Please design the small spacer for our toy helicopter. Each kit uses eleven, so we need 5.5 million a year.

It sits on a cross-shaped axle, 4.8 mm over the tips with 1.8 mm arms, and stays where a child pushes it. In most places it fills the gap between an inner piece and a side panel: from the model's centre the inner piece's face is at 3.9 mm and the panel's at 8.0 mm. On the tail axle it turns with the axle and keeps a light rotor from sliding out, so it must not rub hard on the bracket beside it. There a lamp 7.8 mm across stands with its centre 8 mm from the axle's.

Along the axle it sees only handling, except at the tail: there a gear's thrust of about 6 N pulls on it for seconds when a child holds the tail rotor and pushes a main blade. Small fingers must be able to get it off again.

The gap is 4.1 mm, so a length of 3.9 mm leaves 0.2 mm for running. Flanges 7.4 mm across clear the lamp by 0.4 mm.

Friction on the axle does the holding. The cross hole has two lands that are 0.04 mm tight over opposite arm tips, while the other two arms are clear. The radii in the corners of their slot are only 0.2 mm, which leaves 0.04 mm to the arms' corners; radii of 0.4 mm would just touch them, with no gap. The ring then springs slightly oval, and ABS keeps its grip better than if the whole wall were stretched. I expect 5 to 6 N to slide it, no more than the thrust at the tail, so this has to be tested.

Between two 1 mm flanges the waist drops to 6.7 mm. That gives a fingernail an edge and still leaves 0.9 mm of wall over the clear arms for the plastic to fill.

At 5.5 million a year it belongs in a multi-cavity injection mould. The waist needs a lengthwise parting, a slide cores the hole, and the gate is on a flange.

CAD program (FreeCAD, mm):

```python
"""Half bush, along x. The origin is its own middle, not the model's centre."""

import FreeCAD as App
import Part
from FreeCAD import Vector

U = 8
PLAY = 0.2
THICK = U - PLAY
THIN = THICK / 2
WIDTH = 7.4
BORE = 4.9
AXLE = 4.8
ARM = 1.8
ARM_FILLET = 0.4
GRIP = 0.04  # of the axle in the cross hole, on diameter
LAND, SNUG = 0.6, 0.02  # a cross hole bears on the tips of two arms, and is snug on their flanks
RELIEF, RELIEF_FILLET = 2, 0.2  # its other slot clears the axle, so that the wall can spring oval; a 0.4 fillet would touch the arms' corners
FLANGE = 1
WAIST = 6.7


def block(length, width, height):
    """A box around the origin."""
    return Part.makeBox(length, width, height, Vector(-length / 2, -width / 2, -height / 2))


def disc(diameter, length, x):
    """A cylinder along x, with its low end at x."""
    return Part.makeCylinder(diameter / 2, length, Vector(x, 0, 0), Vector(1, 0, 0))


def edges_along_x(shape):
    """The edges from end to end of a prism around the origin."""
    return [e for e in shape.Edges if abs(e.CenterOfMass.x) < 0.01]


def cross_hole(length=THICK):
    """The room of a cross hole along x. Two lands grip the arms along y; those along z are clear."""
    lands = block(length, U, LAND).cut(disc(AXLE - GRIP, length, -length / 2))
    # the seam of the bore is turned to between the arms
    bore = disc(BORE, length, -length / 2).rotated(Vector(0, 0, 0), Vector(1, 0, 0), 45)
    cross = block(length, U, ARM + SNUG).fuse(block(length, RELIEF, U))
    cross = cross.common(bore).removeSplitter()
    tips = [e for e in edges_along_x(cross) if abs(e.CenterOfMass.z) > ARM]
    cross = cross.makeFillet(RELIEF_FILLET, tips)
    corners = [
        e for e in edges_along_x(cross)
        if max(abs(e.CenterOfMass.y), abs(e.CenterOfMass.z)) < ARM
    ]
    cross = cross.makeFillet(ARM_FILLET, corners)
    return cross.cut(lands)


def spool(length=THICK):
    """A waist between two flanges, along x."""
    low = disc(WIDTH, FLANGE, -length / 2)
    waist = disc(WAIST, length - 2 * FLANGE, -length / 2 + FLANGE)
    high = disc(WIDTH, FLANGE, length / 2 - FLANGE)
    return waist.multiFuse([low, high])


length = THIN

result = spool(length).cut(cross_hole(length))
Part.show(result)
```
